- Stiffens the foot of a palletizing robot, where a round drum stands on a square floor plate.
- Drum: 580 mm outside, 9.5 mm wall, 267 mm high above the plate. A flange of the same diameter is welded on top.
- Plate: 740 mm square, 25 mm thick. One gusset stands on each diagonal, between drum and corner.
- A weld already runs round the drum's foot.
- Corner anchors are M20, 474 mm from the drum's axis. Their spanner needs the space beyond 440 mm.
- The robot tips the drum with up to 4 kN m in any direction. With one corner anchor holding it all, that anchor pulls 4.2 kN.
- Dusty mill, some fertilizer.
- 240 a year.

The gusset has to carry drum load out toward a corner anchor without blocking its spanner. It is a plain triangle laser cut from 12.7 mm S235, which welds readily to drum and plate.

It reaches 110 mm out, to a radius of 400, and stands 250 mm high, which stops it 17 mm short of the flange. The anchor's 4.2 kN acts 184 mm from the drum, so the joint sees 0.77 kN m. Over the 240 mm of contact that is about 6 MPa; the gusset is there for stiffness.

The inner corner is cut off by 10 × 10 mm to clear the weld round the drum's foot. The two tips are left blunt, 10 mm high at the outer end and 8 mm wide at the top, so that the weld has metal to end on and does not burn a sharp point away.

CAD program (build123d, mm):

```python
"""Base gusset. It stands on the plate at z = 0, against the drum's outside at x = 0, which is 290 mm from the drum's axis."""

from build123d import *

T12 = 12.7
GUSSET_L, GUSSET_H = 110, 250


def outline(*points, mode=Mode.ADD):
    area = sum(a[0] * b[1] - b[0] * a[1] for a, b in zip(points, points[1:] + points[:1]))
    Polygon(*(points if area > 0 else points[::-1]), align=None, mode=mode)


length = GUSSET_L
height = GUSSET_H
t = T12

with BuildPart() as piece:
    with BuildSketch(Plane.XZ):
        outline((10, 0), (length, 0), (length, 10), (8, height), (0, height), (0, 10))
    extrude(amount=t / 2, both=True)

result = piece.part
```
